Cross bars tie the splayed legs of a spraying aircraft together, so that they don't spread in a hard landing. Design the fitting that joins a bar's end to a leg.

Datum: where the two axes meet; x up the leg, z square to it, toward the opposite leg.

- Leg: 20 mm tube, straight here, not to be drilled.
- Behind it lies a half strap with M3 clearance holes at y = ±15.5. Its ears end at z = -0.5.
- Bar: 15 mm tube with a 1 mm wall. Its axis leans 13.9 degrees from z toward x. It ends 14 mm from the datum and has a 3.4 mm cross hole, along y, at 22 mm.
- Pull along the bar: about 80 N in a 3 g landing.
- The front one of the two bars comes off whenever the tank is taken out, with hand tools.
- Wet, muddy, washed with a hose.
- 1,600 a year.

A bar has to come off and the leg stays whole, so one side of the fitting is half a clamp and the other a socket. The clamp side is a cradle of 10 mm radius. It stops at z = 0.5, which leaves a 1 mm gap to the strap, so the screws grip the leg.

Ears 9 mm wide carry M3 threads at y = ±15.5. Pulled by 80 N, the leg loads each screw with only 40 N. The ears are about 9 mm thick, enough thread for repeated use.

The socket leans by 13.9 degrees and is 18 mm outside, with a 15.2 mm bore that takes 15 mm of the bar. Because of the lean, the metal between the bar's end and the leg thins to 1.8 mm at one edge. An M3 cross bolt takes the pull; on the bar's 1 mm walls it bears with 80 / (2 x 3 x 1) = 13 MPa.

I mill it from 6061-T6, first along the bar's axis, then from the cradle's side. The cross bolt's hole runs along y, so it is drilled in a third set-up. Then I anodise it.

The model, in build123d:

```python
"""Bar socket."""

import math
from build123d import *

ARM_PITCH = 60
M3 = 3
M3_CLEAR = 3.4
LEAD_IN = 0.5
STRAP_GAP = 0.5
BRACE_APEX = 240
HEAD_AT = 65
LEG_D = 20
LEG_TOP = 538
KNEE_Z = 450
SKID_X, SKID_Z, SKID_CORNER, SKID_JOINT = 266.5, 17, 311, 128
SPLICE_COLLAR = (19.8, 2)
BAR_SOCKET_D = 18
BAR_SEAT = 14
BAR_SOCKET_END = 29
BAR_BOLT = 22
BAR_BORE, LEG_STRAP_SCREW, BAR_FLANGE, BAR_EAR_R = 15.2, 15.5, 9, 4.5


def sin(a):
    return math.sin(math.radians(a))


def cos(a):
    return math.cos(math.radians(a))


def turned(profile, axis=Axis.X):
    """A body of revolution from (place along the axis, diameter)."""
    with BuildPart() as body:
        with BuildSketch(Plane.XZ):
            Polygon(*[(s, d / 2) if axis == Axis.X else (d / 2, s) for s, d in profile], align=None)
        revolve(axis=axis)
    return body.part


def facing(point, way):
    """A place whose z points along way."""
    return Location(Plane(origin=point, z_dir=way))


def bores(places, d, depth):
    """Cylinders that start at each place and go in against its z."""
    return [place * Solid.make_cylinder(d / 2, depth, Plane.XY.offset(-depth)) for place in places]


def bore_with_lead_in(place, d, depth):
    return place * turned([(0, 0), (0, d + 2 * LEAD_IN), (-LEAD_IN, d), (-depth, d), (-depth, 0)], Axis.Z)


LEG_X, LEG_Y = BRACE_APEX * cos(ARM_PITCH) + HEAD_AT * cos(ARM_PITCH), (BRACE_APEX - HEAD_AT) * sin(ARM_PITCH)


def leg_path(sx, sy):
    return [Vector(sx * x, sy * y, z) for x, y, z in ((LEG_X, LEG_Y, LEG_TOP), (LEG_X, LEG_Y, KNEE_Z), (SKID_X, SKID_CORNER, SKID_Z), (SKID_X, SKID_JOINT + SPLICE_COLLAR[1] / 2, SKID_Z))]


def leg_up(sx, sy):
    _, knee, corner, _ = leg_path(sx, sy)
    return (knee - corner).normalized()


BAR_TILT = leg_up(1, 1).get_angle(Vector(1, 0, 0)) - 90
BAR_AXIS = Rot(0, BAR_TILT, 0)
BAR_CROSS_BOLT = BAR_AXIS * facing((0, BAR_SOCKET_D / 2, BAR_BOLT), (0, 1, 0))
BAR_SCREW_HOLES = [facing((0, s * LEG_STRAP_SCREW, STRAP_GAP), (0, 0, -1)) for s in (1, -1)]

with BuildPart() as socket:
    with BuildSketch(Plane(BAR_AXIS).offset(-5)) as flange:
        Circle(BAR_SOCKET_D / 2)
        with Locations((-1, 0)):
            SlotCenterToCenter(2 * LEG_STRAP_SCREW, 2 * BAR_EAR_R, rotation=90)
        fillet(flange.vertices().filter_by(lambda v: 1 < abs(v.Y) < BAR_SOCKET_D / 2), 4.5)
    extrude(amount=BAR_FLANGE + 5)
    add(bores([BAR_AXIS * Pos(0, 0, BAR_SOCKET_END)], BAR_SOCKET_D, BAR_SOCKET_END))
    split(bisect_by=Plane.XY.offset(STRAP_GAP), keep=Keep.TOP)
    Cylinder(LEG_D / 2, 40, rotation=(0, 90, 0), mode=Mode.SUBTRACT)
    add(bore_with_lead_in(BAR_AXIS * Pos(0, 0, BAR_SOCKET_END), BAR_BORE, BAR_SOCKET_END - BAR_SEAT), mode=Mode.SUBTRACT)
    add(bores([BAR_CROSS_BOLT], M3_CLEAR, BAR_SOCKET_D) + bores(BAR_SCREW_HOLES, M3, 12), mode=Mode.SUBTRACT)

result = socket.part
```
